Design the front plate that protects and carries a 19 mm micro camera in the foam nose of a model aeroplane. Datum: the lens axis and the foam's front face, with depth counted aft.

- Camera: 19 wide; lens barrel 14 across, its tip 1.8 ahead of the foam face. One M2 thread in each side, on the axis level, 12 deep from the face.
- Foam: a flat front face 37 wide and 39 high, centred on the axis. The camera's pocket grips the body. Beside it, on each side, is a groove 4.7 wide, 9.5 high and 25 deep for whatever reaches the threads.
- Air inlets begin 20.5 to each side of the axis and must stay open.
- The camera goes in from the front together with this part, and comes out the same way with a pull.
- Grass and soil hit it in belly landings.
- Yearly need: 6,000.

The foam already grips the camera, so the plate needs no fastening of its own: it hangs on the camera's two side screws and comes out with it.

I mould it in ABS, for toughness against knocks. The face is 36 x 35 and 2 thick, which covers most of the foam's face and spreads a blow over it, and it stops short of the air inlets. The corners are rounded by 6.

Two ears run 16 back beside the camera, 2.2 thick and 9 high, inside the foam's grooves. Their 2.2 holes sit 12 behind the face and leave 2.9 of plastic behind them. The ears taper slightly so that the mould can open along the lens axis; only the two screw holes need side pins.

The lens opening is 15.4 across, 0.7 clear of the barrel all round. Two slots 2.2 wide cross it, one upright and one level.

The part in FreeCAD (millimetres):

```python
"""Camera plate, built where it sits in the aeroplane: y runs aft and z up, the lens axis lies at x = 0, z = 48, and the foam's front face at y = 9."""

import math
import FreeCAD as App
import Part
from FreeCAD import Vector

DRAFT, PIN_DRAFT = 1, 0.6  # mouldings: walls, and ribs and bores
CAMERA_Z, CAMERA_FACE, CAMERA_W = 48, 9, 19  # 19 mm micro camera


def tan(degrees):
    return math.tan(math.radians(degrees))


def contour(x0, x1, z0, z1, y, r):
    """A closed rectangular outline across the y axis, its corners rounded by r."""
    k = r * (1 - math.sqrt(0.5))
    return Part.Wire([
        Part.LineSegment(Vector(x0 + r, y, z0), Vector(x1 - r, y, z0)).toShape(),
        Part.Arc(Vector(x1 - r, y, z0), Vector(x1 - k, y, z0 + k), Vector(x1, y, z0 + r)).toShape(),
        Part.LineSegment(Vector(x1, y, z0 + r), Vector(x1, y, z1 - r)).toShape(),
        Part.Arc(Vector(x1, y, z1 - r), Vector(x1 - k, y, z1 - k), Vector(x1 - r, y, z1)).toShape(),
        Part.LineSegment(Vector(x1 - r, y, z1), Vector(x0 + r, y, z1)).toShape(),
        Part.Arc(Vector(x0 + r, y, z1), Vector(x0 + k, y, z1 - k), Vector(x0, y, z1 - r)).toShape(),
        Part.LineSegment(Vector(x0, y, z1 - r), Vector(x0, y, z0 + r)).toShape(),
        Part.Arc(Vector(x0, y, z0 + r), Vector(x0 + k, y, z0 + k), Vector(x0 + r, y, z0)).toShape(),
    ])


def prism(x0, x1, z0, z1, start, end, draft, r):
    """A rounded rectangle extruded along y from start to end, narrowing by the draft as it goes."""
    inset = abs(end - start) * tan(draft)
    foot = contour(x0, x1, z0, z1, start, r)
    top = contour(x0 + inset, x1 - inset, z0 + inset, z1 - inset, end, r - inset)
    return Part.makeLoft([foot, top], True, True)


def slot(length, width):
    """A slot through the plate, lying along x and centred on the lens axis."""
    r, y, z = width / 2, CAMERA_FACE, CAMERA_Z
    x = length / 2 - r
    outline = Part.Wire([
        Part.LineSegment(Vector(-x, y, z - r), Vector(x, y, z - r)).toShape(),
        Part.Arc(Vector(x, y, z - r), Vector(x + r, y, z), Vector(x, y, z + r)).toShape(),
        Part.LineSegment(Vector(x, y, z + r), Vector(-x, y, z + r)).toShape(),
        Part.Arc(Vector(-x, y, z + r), Vector(-x - r, y, z), Vector(-x, y, z - r)).toShape(),
    ])
    return Part.Face(outline).extrude(Vector(0, -2, 0))


CAMERA_SCREW_Y, LENS_D = 21, 14  # the camera's M2 side screws and its M12 lens


def make_camera_plate():
    plate = prism(-18, 18, 30, 65, CAMERA_FACE, CAMERA_FACE - 2, DRAFT, 6)
    arm = prism(CAMERA_W / 2, CAMERA_W / 2 + 2.2, CAMERA_Z - 4.5, CAMERA_Z + 4.5, CAMERA_FACE, CAMERA_SCREW_Y + 4, PIN_DRAFT, 0.6)
    plate = plate.multiFuse([arm, arm.mirror(Vector(0, 0, 0), Vector(1, 0, 0))]).removeSplitter()

    centre = Vector(0, CAMERA_FACE, CAMERA_Z)
    plate = plate.cut(Part.makeCylinder(LENS_D / 2 + 0.7, 2, centre, Vector(0, -1, 0)))
    plate = plate.cut(slot(2 * LENS_D - 5, 2.2).rotated(centre, Vector(0, 1, 0), 90))
    plate = plate.cut(slot(CAMERA_W - 0.4, 2.2))

    plate = plate.cut(Part.makeCylinder(2.2 / 2, 30, Vector(-15, CAMERA_SCREW_Y, CAMERA_Z), Vector(1, 0, 0)))
    return plate.removeSplitter()


result = make_camera_plate()
Part.show(result)
```
